One side of a tracked robot's hull, 60 a year, works in spray and soot and carries these parts, placed in mm behind the drive axis/above the floor. The drive at 0/157 has 130 mm pilots entering 4 and 6 from opposite faces, eight M8 on a 160 circle from 22.5 degrees off level, 500 N m and 3.6 kN peak; bulkheads at 157.5 and 992.5 have M8 at heights 95, 140, 245 and 6 mm dowels at 78, 215; 16 mm pins stand at 185/95, 385/95, 585/95, 366/199, 572/179.5, and 8 mm pins at 157/114, 357/114, 557/114. Crossbars have 6 mm dowels at 261/182, 461/182, 661/182 with M8 24 fore and aft, and at 760/113 with M8 15 above and below; an idler guide has M8 at 918.5±42/113±25; a beam at 185/380 has eight M5 on 108 from level and four M8 on 52 at 45 degrees; a stay has M12 at 225/312; floor (height 67) takes M6 at 230, 460, 690, 920, roof (270) at 270, 480, 720, 930.

Nearly everything on the robot hangs on this wall, so it is one flat plate of 6061, laser cut, with its bores and dowel holes finished afterwards.

It is 12 mm thick. The two pilots take up 10 mm of the drive's bore, which leaves 2 mm between them, so the flanges clamp the plate and not each other. The thickness also leaves 3 mm on each side of the M6 threads in its lower and upper edges. The drive's eight screws share 500 N m at 80 mm radius, 780 N each, which clamping carries.

The outline follows the loads: a long body between floor and roof, a disc of 122 mm radius round the drive, and a 124 mm wide tower up to the beam. Each bulkhead's lower dowel has a reamed hole. The upper one stands in an upright slot, 7.5 x 6.1 mm, which takes up the scatter in their distance. All holes in the face go straight through, so the same plate fits left and right.

The part in FreeCAD (millimetres):

```python
"""Side plate, lying flat: X rearward from the drive axis, Y up from the floor, Z through its thickness. So UP points out of its face, FRONT to the floor and REAR to the roof."""

from math import cos, radians, sin
import FreeCAD as App
import Part
from FreeCAD import Vector

SIDES = (1, -1)
PITCH = {3: 0.5, 4: 0.7, 5: 0.8, 6: 1, 8: 1.25, 10: 1.5, 12: 1.75, 16: 2}
CLEAR = {3: 3.4, 4: 4.5, 5: 5.5, 6: 6.6, 8: 9, 10: 11, 12: 13.5, 16: 18}
TIGHT = 0.02  # a reamed dowel hole lies so far over the dowel's size
DOWEL = 6
DOWEL_SLIP = DOWEL + TIGHT
DOWEL_SLOT = (7.5, 6.1)  # the second dowel of a pair stands in a milled slot that points at the first
TRACK_TREAD = 19.5
SPROCKET_R = 137.5
IDLER_R = 93.5
SPROCKET_Z, IDLER_Z, WHEELBASE = SPROCKET_R + TRACK_TREAD, IDLER_R + TRACK_TREAD, 931
PLATE = 12
HULL_LOW = 67
HULL_HIGH = 270
HULL_FRONT = 150
HULL_REAR = 1000
BULKHEAD = 15
BULKHEAD_Y = (HULL_FRONT + BULKHEAD / 2, HULL_REAR - BULKHEAD / 2)
BULKHEAD_SCREWS, BULKHEAD_DOWELS = (95, 140, 245), (78, 215)
BELLY_SCREWS, TOP_SCREWS = (230, 460, 690, 920), (270, 480, 720, 930)
PIVOTS = (185, 385, 585)
PIVOT_Z = 95
BRIDGE_AT = 76
BRIDGE_Z = 172
BRIDGE_H = 20
BRIDGE_SCREW = 24
DROOP_AT = (-28, 19)
DROOP_END = 8
PIN_SPIGOT = 16
ROLLERS = [(366, 199), (572, 179.5)]
BACK_OFF, TAKE_UP = 40, 15  # the idler's travel forward and rearward; its guide's screws are centred on the middle of it
IDLER_SLOT_AT = (TAKE_UP - BACK_OFF) / 2
JACK_Y = 760
JACK_SCREW = 15
GUIDE_SCREW = (42, 25)
GUIDE_SCREWS = [(IDLER_SLOT_AT + i * GUIDE_SCREW[0], k * GUIDE_SCREW[1]) for i in SIDES for k in SIDES]
PINS = [(y, PIVOT_Z) for y in PIVOTS] + ROLLERS
DROOP_PINS = [(y + DROOP_AT[0], PIVOT_Z + DROOP_AT[1]) for y in PIVOTS]
BAR_DOWELS = [(y + BRIDGE_AT, BRIDGE_Z + BRIDGE_H / 2) for y in PIVOTS] + [(JACK_Y, IDLER_Z)]
BAR_SCREWS = [(y + k * BRIDGE_SCREW, z) for y, z in BAR_DOWELS[:-1] for k in SIDES] + [(JACK_Y, IDLER_Z + k * JACK_SCREW) for k in SIDES]
REDUCER_PCD = 160
REDUCER_PILOT = 130
BEAM = (185, 380)
BEAM_FLANGE_D = 120
BEAM_FLANGE_PCD = 108
SPACER_PCD = 52
STAY = (225, 312)
UP = Vector(0, 0, 1)
FRONT = Vector(0, -1, 0)
REAR = Vector(0, 1, 0)


def polar(r, angle, at=(0, 0)):
    return at[0] + r * cos(radians(angle)), at[1] + r * sin(radians(angle))


def circle_of(count, diameter, first=0, at=(0, 0)):
    return [polar(diameter / 2, first + 360 * k / count, at) for k in range(count)]


def above(points, z):
    return [Vector(x, y, z) for x, y in points]


def slot(x, y, length, width):
    """A slot along Y, through the plate."""
    r = width / 2
    c = length / 2 - r
    a, b = Vector(x + r, y - c, 0), Vector(x + r, y + c, 0)
    d, e = Vector(x - r, y + c, 0), Vector(x - r, y - c, 0)
    wire = Part.Wire([
        Part.makeLine(a, b),
        Part.Arc(b, Vector(x, y + c + r, 0), d).toShape(),
        Part.makeLine(d, e),
        Part.Arc(e, Vector(x, y - c - r, 0), a).toShape(),
    ])
    return Part.Face(wire).extrude(UP * PLATE)


def drill(body, places, out, d, depth):
    """Holes from places on a face; out points away from the metal."""
    return body.cut([Part.makeCylinder(d / 2, depth, p, -out) for p in places])


def tap(body, places, out, d, depth):
    """Blind threads, drilled three pitches deeper."""
    body = drill(body, places, out, d, depth)
    return drill(body, places, out, round(d - PITCH[d] + 0.01, 1), depth + 3 * PITCH[d])


SIDE_SCREWS = [(y, z) for y in BULKHEAD_Y for z in BULKHEAD_SCREWS]
SIDE_DOWELS, SIDE_SLOTS = ([(y, z) for y in BULKHEAD_Y] for z in BULKHEAD_DOWELS)
DRIVE_BOLTS = circle_of(8, REDUCER_PCD, 22.5)
TOWER_SCREWS = circle_of(8, BEAM_FLANGE_PCD)
SPACER_SCREWS = circle_of(4, SPACER_PCD, 45)
TOWER_R = BEAM_FLANGE_D / 2 + 2


def moved(points, by):
    return [(x + by[0], y + by[1]) for x, y in points]


axle = (0, SPROCKET_Z)
hull = Part.makeBox(HULL_REAR, HULL_HIGH - HULL_LOW, PLATE, Vector(0, HULL_LOW, 0))
nose = Part.makeCylinder(122, PLATE, Vector(*axle, 0))

left, right = BEAM[0] - TOWER_R, BEAM[0] + TOWER_R
sides = Part.makePolygon([
    Vector(left, BEAM[1], 0),
    Vector(left, HULL_HIGH, 0),
    Vector(right, HULL_HIGH, 0),
    Vector(right, BEAM[1], 0),
])
crown = Part.Arc(Vector(right, BEAM[1], 0), Vector(BEAM[0], BEAM[1] + TOWER_R, 0), Vector(left, BEAM[1], 0)).toShape()
tower = Part.Face(Part.Wire(sides.Edges + [crown])).extrude(UP * PLATE)

part = hull.multiFuse([nose, tower]).removeSplitter()
part = part.cut([slot(x, y, *DOWEL_SLOT) for x, y in SIDE_SLOTS])
part = drill(part, above([axle], PLATE), UP, REDUCER_PILOT, PLATE)
part = drill(part, above(moved(DRIVE_BOLTS, axle) + SIDE_SCREWS + BAR_SCREWS + moved(GUIDE_SCREWS, (WHEELBASE, IDLER_Z)) + moved(SPACER_SCREWS, BEAM), PLATE), UP, CLEAR[8], PLATE)
part = drill(part, above(PINS, PLATE), UP, PIN_SPIGOT, PLATE)
part = drill(part, above(DROOP_PINS, PLATE), UP, DROOP_END, PLATE)
part = drill(part, above(SIDE_DOWELS + BAR_DOWELS, PLATE), UP, DOWEL_SLIP, PLATE)
part = drill(part, above([STAY], PLATE), UP, CLEAR[12], PLATE)
part = drill(part, above(moved(TOWER_SCREWS, BEAM), PLATE), UP, 5, PLATE)
part = tap(part, [Vector(y, HULL_LOW, PLATE / 2) for y in BELLY_SCREWS], FRONT, 6, 13)
part = tap(part, [Vector(y, HULL_HIGH, PLATE / 2) for y in TOP_SCREWS], REAR, 6, 13)

result = part
Part.show(result)
```
